Three identical rods tie the two cast frames of a potato press together, and two of them also guide its sliding carriage. Needed: 90,000 a year.

Measured from the front frame's face:
- Front frame: a 9.1 mm socket, 8 mm deep with a 118° conical floor, then an M6 thread to 19.5 mm. For the rod that doesn't guide the carriage, a boss 12 mm proud of the face makes the socket 20 mm deep in all. Each socket is filled with hard-setting compound at assembly.
- Rear frame: its face is at 185.5 mm. It has the same socket, then a 6.2 mm through hole; the frame is 13 mm thick. A dome nut with 7.2 mm of thread goes behind.
- Bushes of 9.2 mm bore run over practically the whole length between the frames.
- The rod is screwed into the front frame to 3 N·m before the rear frame goes on.
- Worst load: 12 N·m of bending at the front socket, besides a share of 1,540 N in tension.
- Potato juice, salt, detergent and mineral oil.

Bright-drawn 304 bar, 9 mm across, resists the salt and comes with a surface on which the bushes can run, so only the ends are turned. In bending its full section sees 12,000 / 71.6 mm³ = 168 MPa, against a yield of 310 or more.

Both ends step down to M6 through conical shoulders that match the sockets' floors. These shoulders set the distance between the frames and centre the rod as it is tightened. Behind the front thread the relief is a full-round groove, 4.6 mm across at its bottom with a 1 mm radius, because a sharp corner there would raise the stress at the smallest section. That section relies on the filled socket to take the bending, which must be tested.

The rod needs a grip for 3 N·m, but flats between the frames would cut into the bushes' track. So two flats, 6.9 mm across for a 7 mm spanner, lie where the rear socket later hides them.

The part in CadQuery (millimetres):

```python
"""Rod. It enters the front frame at z = 0; its conical shoulders seat on the sockets' floors."""

from math import radians, tan
import cadquery as cq

ROD_D = 9
ROD_SPAN = 185.5
ROD_FRONT_END = 18
ROD_REAR_END = 19
RELIEF_D = 4.6
RELIEF_W = 2
TIP = 0.7
FLATS_AF, FLATS_L, FLATS_IN, FLATS_R = 6.9, 5, 2, 0.5  # for a 7 mm spanner (ISO 691); they lie inside the rear socket, between two round lands
SOCKET_D, SOCKET, DRILL_POINT = 9.1, 8, 31  # the rods are drawn tight on the floors of sockets
M6 = (6, 1)


def slope(angle):
    return tan(radians(angle))


def pair(x, y=0):
    return [(-x, y), (x, y)]


def turned(*profile):
    """A round body about Z from its (r, z) corners."""
    return cq.Workplane("XZ").polyline(profile).close().revolve(360, (0, 0, 0), (0, 1, 0))


def seat_depth(r):
    """How deep a socket's conical floor lies at radius r."""
    return SOCKET + (SOCKET_D / 2 - r) * slope(DRILL_POINT)


r, end, neck, front, rear = ROD_D / 2, M6[0] / 2, RELIEF_D / 2, -ROD_FRONT_END, ROD_SPAN + ROD_REAR_END
outer, inner = seat_depth(r), seat_depth(end)

# the thread's relief is fully rounded
relief = (
    cq.Workplane("XZ")
    .moveTo(neck + RELIEF_W / 2, -inner - RELIEF_W / 2)
    .circle(RELIEF_W / 2)
    .revolve(360, (0, 0, 0), (0, 1, 0))
)

flats = (
    cq.Workplane("XZ")
    .pushPoints(pair(FLATS_AF / 2 + r, ROD_SPAN + FLATS_IN + FLATS_L / 2))
    .box(ROD_D, FLATS_L, 2 * r)
    .edges("|Y")
    .fillet(FLATS_R)
)

rod = (
    turned((0, front), (end - TIP, front), (end, front + TIP), (end, -inner), (r, -outer),
           (r, ROD_SPAN + outer), (end, ROD_SPAN + inner), (end, rear - TIP), (end - TIP, rear), (0, rear))
    .cut(relief)
    .cut(flats)
)

result = rod
```
